This wheel takes the drive from one pinion and hands it to another on its own axis, while turning round a fixed post. z = 0 is the wheel's lower face.

- Driving pinion: 10 teeth, module 0.3, 20 deg, profile shift +0.4, axis 6.6 mm away, teeth from z = -0.35 to 1.75. Ratio 3.4.
- Driven pinion: coaxial. Its seat is 3.04 mm across and 1.0 mm long, and starts at z = 2.15.
- Fixed post on the axis: 5.35 mm across at z = 0, up to z = 1.95.
- Above the driving pinion, on the same axis, a 5.5 mm gear turns from z = 1.75 upward. Another, 10.9 mm across, starts at z = 4.95.

Torque is 43 N mm at stall, speed about 1,030 rpm, in grease. Moulded supports shift the centres, so allow 0.045 mm of backlash on this wheel. 30,000 a year.

The post fills the middle exactly where the teeth must be, and the pinion's seat lies above it. So the wheel is shaped like a hat: a toothed brim low down, and a crown that passes over the post and holds the pinion.

The ratio gives 34 teeth. A 1.4 mm face lies fully within the driving pinion's teeth and stays 0.35 mm below the gear above. Tooth force is 43 / 5.1 = 8.4 N, light enough for brass C360, turned from bar and then hobbed.

The hollow is 5.7 mm across, 0.17 mm clear of the post at the brim. The hat is 7.2 mm outside, which leaves a 0.75 mm wall and 0.26 mm to the 5.5 mm gear beside it.

The crown is 1.0 mm thick, the full length of the pinion's seat. Its 3.0 mm bore is 0.04 mm smaller than that seat, whose teeth bite in. Hollow and bore are cut in one holding, so they run true to each other.

CAD program (FreeCAD, mm):

```python
"""Second wheel."""

from math import acos, cos, pi, radians, sin, tan
import FreeCAD as App
import Part
from FreeCAD import Vector

PRESSURE_ANGLE, SHIFT, BACKLASH = 20, 0.4, 0.1  # pinions +SHIFT, wheels -SHIFT; backlash in modules, off the wheels
FAST_BACKLASH = 0.15
TOPPING = 0.1  # in modules, off the pinions' diameter: it leaves their tips a land
FINE_M = 0.3
SECOND_WHEEL_TEETH = 34
SECOND_FACE = 1.4
SMALL_BORE = 3.0
HAT_D, HAT_BORE, HAT_T = 7.2, 5.7, 1.0
EDGE = 0.1
SECOND_Z = 20.35
HOOD_Z = 22.5


def polar(r, angle):
    return Vector(r * cos(angle), r * sin(angle), 0)


def tip_d(module, teeth, shift):
    return module * (teeth + 2 + 2 * shift - (TOPPING if shift > 0 else 0))


def gear_outline(module, teeth, shift, backlash=BACKLASH):
    """Involute spur teeth, the first one on +x."""
    pitch_r = module * teeth / 2
    base_r, tip_r = pitch_r * cos(radians(PRESSURE_ANGLE)), tip_d(module, teeth, shift) / 2
    root_r = pitch_r + (shift - 1.25) * module
    thickness = module * (pi / 2 + 2 * shift * tan(radians(PRESSURE_ANGLE)) - (backlash if shift < 0 else 0))

    def involute(r):
        return tan(acos(min(base_r / r, 1))) - acos(min(base_r / r, 1))

    def half(r):
        return thickness / 2 / pitch_r + involute(pitch_r) - involute(r)

    foot_r = max(base_r, root_r)
    flank = (foot_r, (foot_r + tip_r) / 2, tip_r)
    curves = []
    for k in range(teeth):
        a, step = 2 * pi * k / teeth, 2 * pi / teeth
        rise = [polar(r, a - half(r)) for r in flank]
        fall = [polar(r, a + half(r)) for r in reversed(flank)]
        root_start, root_end = polar(root_r, a + half(foot_r)), polar(root_r, a + step - half(foot_r))
        if root_r < foot_r:
            curves.append(Part.LineSegment(polar(root_r, a - half(foot_r)), rise[0]))
        curves.append(Part.Arc(*rise))
        curves.append(Part.Arc(rise[-1], polar(tip_r, a), fall[0]))
        curves.append(Part.Arc(*fall))
        if root_r < foot_r:
            curves.append(Part.LineSegment(fall[-1], root_start))
        curves.append(Part.Arc(root_start, polar(root_r, a + step / 2), root_end))
    return Part.Face(Part.Wire([c.toShape() for c in curves]))


crown = HOOD_Z - SECOND_Z + HAT_T
wheel = gear_outline(FINE_M, SECOND_WHEEL_TEETH, -SHIFT, FAST_BACKLASH).extrude(Vector(0, 0, SECOND_FACE))
hat = Part.makeCylinder(HAT_D / 2, crown)
hat = hat.makeChamfer(2 * EDGE, [e for e in hat.Edges if abs(e.BoundBox.ZMin - crown) < 1e-3])
wheel = wheel.fuse(hat).removeSplitter()
wheel = wheel.cut(Part.makeCylinder(HAT_BORE / 2, crown - HAT_T))
wheel = wheel.cut(Part.makeCylinder(SMALL_BORE / 2, crown))
wheel = wheel.cut(Part.makeCone(SMALL_BORE / 2, SMALL_BORE / 2 + EDGE, EDGE, Vector(0, 0, crown - EDGE)))

result = wheel.removeSplitter()
Part.show(result)
```
